People change rods by hand at the rotating chuck of a soil testing rig. A guard must stand between chuck and motor and keep arms and sleeves away from the turning parts. The datum is the rod's axis, at the top of the guard's two steel foot strips.

- Feet: the guard stands on them 47 mm behind the axis, 81 mm to the left and right.
- Chuck: up to 100 mm across, 167 mm high.
- Motor: its front is 78 mm behind the axis up to a height of 81 mm, and 83 mm behind it from there to above the guard. Don't touch it.
- Hands turn a spanner on the 19 mm rod just above the chuck and need room behind it.
- Side guards brace this piece 78 mm above the feet. A 10 mm rung, a piece of its own, is welded between its legs at 166 mm.
- Load: someone leans on its top with 200 N, forwards or back.
- Rain. 60 a year.

One hoop of round bar guards the chuck and leaves it in view. I bend it from 12 mm S235 and weld its ends to the foot strips.

The legs stand 162 mm apart and rise straight for 176 mm, just past the top of the chuck. Then they lean back by 24 mm over the last 50 mm, and the top bar joins them at 226 mm. The lean widens the gap behind the rod from about 31 to 55 mm where the spanner swings, and still leaves 6 mm to the motor. All bends have a 22 mm radius, so one tool makes them.

A lean of 200 N puts 100 N on each leg, 148 mm above the side braces: 14.8 N m. A 12 mm bar has 170 mm³, which gives 87 MPa. A 10 mm bar would see 150 MPa and feel springy.

The model, in CadQuery:

```python
"""Main hoop. The origin lies midway between its feet, 47 mm behind the rod's axis; +x points to the rod, z up."""

import cadquery as cq

hoop_y = 81
hoop_d = 12
hoop_side = [(0, 0), (0, 176), (-24, 226)]
main_hoop_path = [(x, -hoop_y, z) for x, z in hoop_side] + [(x, hoop_y, z) for x, z in hoop_side[::-1]]


def bent(path, d, radius):
    line = cq.Wire.makePolygon(path).fillet(radius)
    return cq.Workplane("XY", origin=path[0]).circle(d / 2).sweep(line)


main_hoop_bend = (main_hoop_path, hoop_d, 22)

result = bent(*main_hoop_bend)
```
